The swinging arm of a toy robot, 400,000 a year, rocks through 17° on a 4.0 mm pin at the shoulder, which is the datum here. A link drives it through a pin pressed into a 4.0 mm socket 45 mm behind the shoulder, with up to 1.8 N if a child holds the arm still at mid-stroke, and the arm has 6.0 mm of room across its thickness, between the robot's frame and that link. It should hang down beside the body like an arm and offer further places for the kit's 4.0 mm pins, but a crank disc of 20 mm diameter turns in the same layer, centred 49 mm below and 16 mm behind the shoulder.

Seen from the side the arm is a T: a bar from the shoulder to the link's pin, and a stem that hangs from it. It is moulded in ABS, 5.5 mm thick, which leaves 0.25 mm on each side in its layer.

The shoulder eye is 4.25 mm, free on the 4.0 mm pin; the socket at 45 mm is 4.0 mm, so that the link's pin grips. The stem stands 10 mm behind the shoulder and ends 28 mm below it, about 10 mm clear of the crank disc through the whole swing.

Slots 4.25 mm wide in bar and stem let kit pins slide to any place, and a further 4.0 mm socket sits where bar and stem meet. If a child holds the stem, the slotted bar sees 1.8 N x 30.5 mm = 55 N·mm, or 1 MPa; the two strips beside the slot also bend on their own, which brings it to about 3 MPa. The inner corners have 3 mm radii and the long edges are rounded. The mould parts at mid-thickness, with the gate on the bar's end. A small tab sits under the rear end.

The model, in FreeCAD:

```python
"""Arm. The T-link: it rocks about the origin, and the bent link is pinned at x = ARM_L."""

import FreeCAD as App
import Part
from FreeCAD import Vector

HOLE = 4.0  # every socket
PIVOT = 4.25  # an eye that turns on a pin of 4
LEAD = 0.4  # lead-in chamfer
LINK_T = 5.5
ARM_L, ARM_W, ARM_END, STEM_AT, STEM_L = 45, 8.4, 4.5, 10, 28
ARM_SLOT, STEM_SLOT, ARM_TAB = (14.5, 36), (5.5, 25), (42.5, 8, 2.2, 2.4)


def slot(a, b, width, z):
    a, b = Vector(a[0], a[1], z), Vector(b[0], b[1], z)
    along = (b - a).normalize() * (width / 2)
    side = Vector(-along.y, along.x, 0)
    wire = Part.Wire([
        Part.LineSegment(a - side, b - side).toShape(),
        Part.Arc(b - side, b + along, b + side).toShape(),
        Part.LineSegment(b + side, a + side).toShape(),
        Part.Arc(a + side, a - along, a - side).toShape(),
    ])
    return Part.Face(wire).extrude(Vector(0, 0, LINK_T))


def uprights(solid):
    return [e for e in solid.Edges if e.BoundBox.ZLength > 1]


w, mid = ARM_W / 2, LINK_T / 2
shape = [(-ARM_END, w), (-ARM_END, -w), (STEM_AT - w, -w), (STEM_AT - w, -STEM_L), (STEM_AT + w, -STEM_L), (STEM_AT + w, -w), (ARM_L + ARM_END, -w), (ARM_L + ARM_END, w)]
points = [Vector(x, y, -mid) for x, y in shape]
arm = Part.Face(Part.makePolygon(points + points[:1])).extrude(Vector(0, 0, LINK_T))
arm = arm.makeFillet(3, [e for e in uprights(arm) if abs(e.CenterOfMass.y + w) < 0.1 and 0 < e.CenterOfMass.x < ARM_L])
arm = arm.makeFillet(1, [e for e in uprights(arm) if not 0 < e.CenterOfMass.x < ARM_L or e.CenterOfMass.y < 0.1 - STEM_L])
arm = arm.makeFillet(0.5, [e for e in arm.Edges if abs(e.CenterOfMass.z) > mid - 0.01])

at, long, high, thick = ARM_TAB
tab = Part.makeBox(long, high + 1, thick, Vector(at - long / 2, -w - high, -thick / 2))
tab = tab.makeFillet(0.8, [e for e in tab.Edges if abs(e.CenterOfMass.z) < 0.01])
arm = arm.fuse(tab).removeSplitter()

cuts = [
    slot((ARM_SLOT[0] + PIVOT / 2, 0), (ARM_SLOT[1] - PIVOT / 2, 0), PIVOT, -mid),
    slot((STEM_AT, -STEM_SLOT[0] - PIVOT / 2), (STEM_AT, PIVOT / 2 - STEM_SLOT[1]), PIVOT, -mid),
]
for d, x in ((PIVOT, 0), (HOLE, STEM_AT), (HOLE, ARM_L)):
    cuts.append(Part.makeCylinder(d / 2, LINK_T, Vector(x, 0, -mid)))
arm = arm.cut(cuts)

# the rims of the slots and sockets, on both sides
rims = []
for face in arm.Faces:
    if abs(face.CenterOfMass.z) > mid - 0.01:
        for wire in face.Wires:
            if not wire.isSame(face.OuterWire):
                rims.extend(wire.Edges)
arm = arm.makeChamfer(LEAD, rims)

result = arm
Part.show(result)
```
